One part is to be gear, shaft and horn mount of a wet-running car servo. Heights in mm from its lower end. Ball bearings of 6 bore sit at 0 to 2.5 and 12.1 to 14.6. The driver, 10 teeth, module 0.4, shift +0.35, stands 9.6 away with teeth from 2.8 to 7.3; a 9.7 mm wheel turns above it. The ratio is 38:10. A 1 mm O-ring in a 6.9 bore seals the shaft near 15.4. Horns need a 25-tooth spline, 5.9 across, up to 21.4, with an M3 screw 5 deep. From below, a 3 mm sensor shaft reaches 5.6, with sprung flats 2.06 apart from 2.5 up. Travel ends 90° each way on two flat stops, 1 past the axis, 5.15 or more out, from 7.3 up. Stall is 0.84 N m, plus 84 N sideways at 19.4. Our hobs can't cut the spline. 30,000 yearly.

Since the spline can't be hobbed, I mould the blank in 420 stainless powder, with spline, stop lug and sensor slot already in it. Turning, hobbing, hardening and grinding then make the surfaces that run.

The tooth load is 0.84 / 0.0076 = 111 N on a 4 mm face, which needs hard flanks; stainless also stands the wet. The wheel is cored from below to a 2 mm web and a rim at least 1.5 mm thick, which evens out the sections for moulding.

Both journals are 5.995 mm, so the bearings push on by finger. The neck is 5.3 mm and squeezes the O-ring by a fifth.

The lug is 2 mm wide, so its side meets a stop 1 mm past the axis exactly at 90 degrees. It points away from the driver, clear of the wheel there.

The slot is 2.0 mm wide, tight on the sprung flats, with a funnel to guide them in. The M3 thread is 6 mm deep, and solid metal below the drilling keeps water out of the servo.

CAD program (FreeCAD, mm):

```python
"""Output gear."""

import math
import FreeCAD as App
import Part
from FreeCAD import Vector

DRAFT = 0.5
LEAD_IN = 0.3
WALL = 1.0
CORNER_R, ROOT_R = 0.5, 0.3
DECK_Z = 13.9
PRESSURE_ANGLE = 20
SHIFT = 0.35
WHEEL_BACKLASH = (None, 0.04, 0.04, 0.04, 0.04, 0.02)
MODULE, LAST_MODULE = 0.3, 0.4
MESHES = (  # module, pinion's teeth, wheel's teeth, shift
    (MODULE, 10, 29, SHIFT),  # motor to first gear
    (MODULE, 13, 34, SHIFT),  # first to second
    (MODULE, 10, 32, SHIFT),  # second to third
    (MODULE, 14, 31, SHIFT),  # third to fourth
    (LAST_MODULE, 10, 38, SHIFT),  # fourth to output
)
WHEEL_Z = (None, (21.9, 22.9), (24.2, 25.2), (21.9, 23.8), (18.7, 21.5), (14.3, 18.3))  # first to fourth gear, output; 0.4 apart where they overlap


def polar(length, angle, z):
    return Vector(length * math.cos(math.radians(angle)), length * math.sin(math.radians(angle)), z)


SPLINE_D, SPLINE_ROOT_D, SPLINE_TEETH, SPLINE_LAND = 5.9, 5.4, 25, 0.15
SPLINE_Z, SPLINE_TOP, SPLINE_CHAMFER = 27.6, 32.8, (0.35, 0.6)  # chamfer: across, along
HORN_THREAD, HORN_PITCH, HORN_DEPTH, HORN_DRILL_DEPTH, HORN_SINK_D = 3.0, 0.5, 6.0, 8.0, 4.0
HUB_D, NECK_D, WEB_T, RIM_D = 7.0, 5.3, 2.0, 10.8
KEY_W, KEY_L, KEY_R, KEY_DEPTH, KEY_MOUTH_D, KEY_FUNNEL, HUB_CORE_D, HUB_CORE_DEPTH = 2.0, 3.8, 0.3, 6.0, 4.2, 0.8, 1.8, 11.0
LUG_R = 6.8
LUG_T = 2.0
LUG_Z = 22.0
BEARING = (6, 10, 2.5)
JOURNAL_PLAY = 0.005
UPPER_BEARING_Z, LOWER_BEARING_Z = 23.5, DECK_Z - BEARING[2]
JOURNAL_D = BEARING[0] - JOURNAL_PLAY  # the upper bearing is pushed on by finger, after the fourth gear that lies under it
SLOPE = math.tan(math.radians(DRAFT))


def rounded_rectangle(length, width, r, centre):
    """A wire parallel to XY, with rounded corners."""
    x, y, k = length / 2, width / 2, r * (1 - math.sqrt(0.5))

    def at(px, py):
        return centre + Vector(px, py, 0)

    return Part.Wire([
        Part.LineSegment(at(r - x, -y), at(x - r, -y)).toShape(),
        Part.Arc(at(x - r, -y), at(x - k, k - y), at(x, r - y)).toShape(),
        Part.LineSegment(at(x, r - y), at(x, y - r)).toShape(),
        Part.Arc(at(x, y - r), at(x - k, y - k), at(x - r, y)).toShape(),
        Part.LineSegment(at(x - r, y), at(r - x, y)).toShape(),
        Part.Arc(at(r - x, y), at(k - x, y - k), at(-x, y - r)).toShape(),
        Part.LineSegment(at(-x, y - r), at(-x, r - y)).toShape(),
        Part.Arc(at(-x, r - y), at(k - x, k - y), at(r - x, -y)).toShape(),
    ])


def turned(points):
    """Revolves a profile, given as (radius, height), about Z."""
    corners = [Vector(r, 0, z) for r, z in points]
    face = Part.Face(Part.makePolygon(corners + corners[:1]))
    return face.revolve(Vector(0, 0, 0), Vector(0, 0, 1), 360)


def rounds(d, z0, z1):
    """A plain round pad, or hole, between two heights."""
    return Part.makeCylinder(d / 2, abs(z1 - z0), Vector(0, 0, min(z0, z1)))


def bosses(d, root, tip):
    """A drafted boss, or cored hole, d across at the tip."""
    return Part.makeCone(d / 2 + (tip - root) * SLOPE, d / 2, tip - root, Vector(0, 0, root))


def edges_at(shape, z):
    return [e for e in shape.Edges if abs(e.BoundBox.ZMin - z) < 1e-3 and abs(e.BoundBox.ZMax - z) < 1e-3]


def tip_d(module, teeth, shift):
    return module * (teeth + 2 + 2 * shift)


def gear_outline(module, teeth, shift, backlash, z):
    """Involute teeth, the first on +X."""
    pressure, pitch_r = math.radians(PRESSURE_ANGLE), module * teeth / 2
    base_r, root_r = pitch_r * math.cos(pressure), pitch_r - module * (1.25 - shift)
    tip_r = tip_d(module, teeth, shift) / 2
    thick = module * (math.pi / 2 + 2 * shift * math.tan(pressure)) - backlash

    def half(r):
        roll = math.acos(min(base_r / r, 1))
        return math.degrees(thick / (2 * pitch_r) + math.tan(pressure) - pressure - math.tan(roll) + roll)

    def at(r, k, side):
        return polar(r, k * step + side * half(r), z)

    foot_r, step = max(base_r, root_r), 360 / teeth
    flank = (foot_r, (foot_r + tip_r) / 2, tip_r)
    edges = []
    for k in range(teeth):
        if foot_r > root_r:
            edges.append(Part.LineSegment(at(root_r, k, -1), at(foot_r, k, -1)).toShape())
        edges.append(Part.Arc(*[at(r, k, -1) for r in flank]).toShape())
        edges.append(Part.Arc(*[at(tip_r, k, side) for side in (-1, 0, 1)]).toShape())
        edges.append(Part.Arc(*[at(r, k, 1) for r in reversed(flank)]).toShape())
        if foot_r > root_r:
            edges.append(Part.LineSegment(at(foot_r, k, 1), at(root_r, k, 1)).toShape())
        edges.append(Part.Arc(*[polar(root_r, k * step + a, z) for a in (half(root_r), step / 2, step - half(root_r))]).toShape())
    return Part.Face(Part.Wire(edges))


GEAR_FROM, GEAR_TO, LUG_TO = (z - LOWER_BEARING_Z for z in (*WHEEL_Z[5], LUG_Z))
STUB_TO, JOURNAL_FROM = BEARING[2], UPPER_BEARING_Z - LOWER_BEARING_Z
JOURNAL_TO = JOURNAL_FROM + BEARING[2]
SPLINE_FROM, OUTPUT_H = SPLINE_Z - LOWER_BEARING_Z, SPLINE_TOP - LOWER_BEARING_Z


def spline_outline(z):
    """Straight-flanked vees. The shop's hobs can't generate them, so the gear's blank is metal injection moulded with its spline"""
    step, land = 360 / SPLINE_TEETH, math.degrees(SPLINE_LAND / SPLINE_D)
    edges = []
    for k in range(SPLINE_TEETH):
        start, root, end = [polar(d / 2, k * step + a, z) for d, a in ((SPLINE_D, land - step / 2), (SPLINE_ROOT_D, 0), (SPLINE_D, step / 2 - land))]
        edges.append(Part.LineSegment(start, root).toShape())
        edges.append(Part.LineSegment(root, end).toShape())
        edges.append(Part.Arc(*[polar(SPLINE_D / 2, (k + 0.5) * step + side * land, z) for side in (-1, 0, 1)]).toShape())
    return Part.Face(Part.Wire(edges))


def add_hub(gear):
    """The output gear's hub, with the lug that meets the stops"""
    inset = (LUG_TO - GEAR_TO) * SLOPE
    lug = Part.makeLoft([
        rounded_rectangle(LUG_R, LUG_T, ROOT_R, Vector(-LUG_R / 2, 0, GEAR_TO)),
        rounded_rectangle(LUG_R - 2 * inset, LUG_T - 2 * inset, ROOT_R - inset, Vector(-LUG_R / 2, 0, LUG_TO)),
    ], True, True)
    return gear.fuse(bosses(HUB_D, GEAR_TO, JOURNAL_FROM)).fuse(lug).removeSplitter()


def cut_hollows(gear):
    """From below: the output wheel's coring, and the funnel and slot that take the potentiometer's shaft"""
    depth, base = GEAR_TO - WEB_T - GEAR_FROM, Vector(0, 0, GEAR_FROM)
    coring = Part.makeCone(RIM_D / 2, RIM_D / 2 - depth * SLOPE, depth, base)
    coring = coring.cut(Part.makeCone(HUB_D / 2, HUB_D / 2 + depth * SLOPE, depth, base))
    coring = coring.makeFillet(CORNER_R, edges_at(coring, GEAR_TO - WEB_T))
    gear = gear.cut(coring)
    gear = gear.cut(rounds(KEY_MOUTH_D, -WALL, STUB_TO))
    gear = gear.cut(Part.makeCone(KEY_MOUTH_D / 2, HUB_CORE_D / 2, KEY_FUNNEL, Vector(0, 0, STUB_TO)))
    slot = Part.Face(rounded_rectangle(KEY_L, KEY_W, KEY_R, Vector(0, 0, 0)))
    gear = gear.cut(slot.extrude(Vector(0, 0, KEY_DEPTH)))
    return gear.cut(bosses(HUB_CORE_D, KEY_DEPTH, HUB_CORE_DEPTH))


module, _, teeth, shift = MESHES[4]
journal_r, spline_r, core_d = JOURNAL_D / 2, SPLINE_D / 2, HORN_THREAD - HORN_PITCH
across, along = SPLINE_CHAMFER
spline = spline_outline(SPLINE_FROM).extrude(Vector(0, 0, OUTPUT_H - SPLINE_FROM))
spline = spline.cut(turned([(spline_r - across, OUTPUT_H), (spline_r + across, OUTPUT_H), (spline_r + across, OUTPUT_H - 2 * along)]))

# Wheel, both journals, and the neck on which the O-ring runs
wheel = gear_outline(module, teeth, -shift, WHEEL_BACKLASH[5], GEAR_FROM).extrude(Vector(0, 0, GEAR_TO - GEAR_FROM))
shaft = turned([
    (0, 0), (journal_r - LEAD_IN, 0), (journal_r, LEAD_IN), (journal_r, STUB_TO), (HUB_D / 2, STUB_TO), (HUB_D / 2, GEAR_FROM), (journal_r, GEAR_FROM),
    (journal_r, JOURNAL_TO - LEAD_IN), (NECK_D / 2, JOURNAL_TO), (NECK_D / 2, SPLINE_FROM), (0, SPLINE_FROM)])
gear = shaft.fuse(wheel).fuse(spline).removeSplitter()
gear = add_hub(gear)
gear = cut_hollows(gear)

# M3 for the horn screw
gear = gear.cut(rounds(HORN_THREAD, OUTPUT_H - HORN_DEPTH, OUTPUT_H))
gear = gear.cut(rounds(core_d, OUTPUT_H - HORN_DRILL_DEPTH, OUTPUT_H))
point = core_d / 2 / math.tan(math.radians(59))
gear = gear.cut(Part.makeCone(0, core_d / 2, point, Vector(0, 0, OUTPUT_H - HORN_DRILL_DEPTH - point)))
sink = (HORN_SINK_D - HORN_THREAD) / 2
gear = gear.cut(Part.makeCone(HORN_THREAD / 2, HORN_SINK_D / 2, sink, Vector(0, 0, OUTPUT_H - sink)))

result = gear.removeSplitter()
Part.show(result)
```
